A plastic cutter disc, spinning at 2,800 rpm under a robotic mower, is joined to its motor by this part. The motor's shaft steps from 10 to 8 mm; the disc's upper face, the datum, must lie 13.5 mm below that step. The 8 mm end stops 2 mm below the datum and has an M4 hole in its tip, and a flat 3.5 mm from the axis covers the first 6 mm under the step. The disc has a 14.1 mm bore, is 2.8 mm thick, and offers three 4.4 mm holes on a 26 mm circle. Peak torque is 0.22 N m; a lost blade leaves a 16 N pull turning with the shaft. A fixed guard with a 39 mm eye must slip over it later, and the motor's housing begins 15.5 mm above the datum. Expect grass juice and water, and 30,000 pieces a year.

The disc runs only as true as this part, so bore, seat and pilot are turned, in aluminium 6061-T6, which also holds threads.

A 36 mm flange seats the disc and still passes the guard's 39 mm eye. It is 6 mm thick, which leaves room for 1.5 diameters of thread for the three M4 disc screws. A pilot of 14 mm, 2.5 mm long, centres the disc with 0.1 mm of play.

The neck is 18 mm across and ends at 13.5 mm, against the shaft's step and 2 mm clear of the housing. The pilot's end lies 0.5 mm beyond the shaft's tip, so a screw and washer there clamp the hub against the step.

An M4 set screw at 10 mm height bears on the shaft's flat and carries the torque on the edge of its 2.5 mm tip: 0.22 / 0.00125 = 176 N. The 5 mm wall of the neck gives it a full thread.

CAD program (build123d, mm):

```python
"""Cutter hub. z = 0 is the face that the disc seats on."""

import math
from build123d import *

DRAFT = 1.5
BLADE_R = 66
BLADES = 3
HUB_D, HUB_PCD, HUB_FLANGE, HUB_NECK, HUB_HEIGHT, HUB_PILOT, HUB_SPIGOT, HUB_SET_Z = 36, 26, 6, 18, 13.5, 14, 2.5, 10
CUTTER_SHAFT = 8


def polar(radius, angle):
    return radius * math.cos(math.radians(angle)), radius * math.sin(math.radians(angle))


def lean(height, angle=DRAFT):
    return abs(height) * math.tan(math.radians(angle))


def section(*points):
    """A half section through the axis, from (radius, z), or (radius, z, round) at a rounded corner."""
    face = Face(Wire.make_polygon([(p[0], 0, p[1]) for p in points]))
    for r, z, size in (p for p in points if len(p) == 3):
        face = face.fillet_2d(size, [face.vertices().sort_by_distance((r, 0, z))[0]])
    return face


def peg(d, z0, z1, draft=0.5):
    """A round boss or hole, d across at z0, that narrows toward z1."""
    return Solid.revolve(section((0, z0), (d / 2, z0), (d / 2 - lean(z1 - z0, draft), z1), (0, z1)), 360, Axis.Z)


def rod(d, z0, z1):
    return peg(d, z0, z1, 0)


def at(points, shape):
    return [Pos(*p) * shape for p in points]


CUT = Mode.SUBTRACT
HUB_SCREWS, BLADE_PLACES = ([polar(r, 360 * k / BLADES) for k in range(BLADES)] for r in (HUB_PCD / 2, BLADE_R))

with BuildPart() as hub:
    revolve(section((CUTTER_SHAFT / 2, -HUB_SPIGOT), (HUB_PILOT / 2 - 0.5, -HUB_SPIGOT), (HUB_PILOT / 2, 0.5 - HUB_SPIGOT), (HUB_PILOT / 2, 0), (HUB_D / 2, 0), (HUB_D / 2, HUB_FLANGE), (HUB_NECK / 2, HUB_FLANGE),
                    (HUB_NECK / 2, HUB_HEIGHT - 0.5), (HUB_NECK / 2 - 0.5, HUB_HEIGHT), (CUTTER_SHAFT / 2, HUB_HEIGHT)), Axis.Z)
    add(at(HUB_SCREWS, rod(4, 0, HUB_FLANGE)), mode=CUT)
    add(Pos(0, 0, HUB_SET_Z) * Rot(Y=-90) * rod(4, 0, HUB_NECK), mode=CUT)

result = hub.part
```
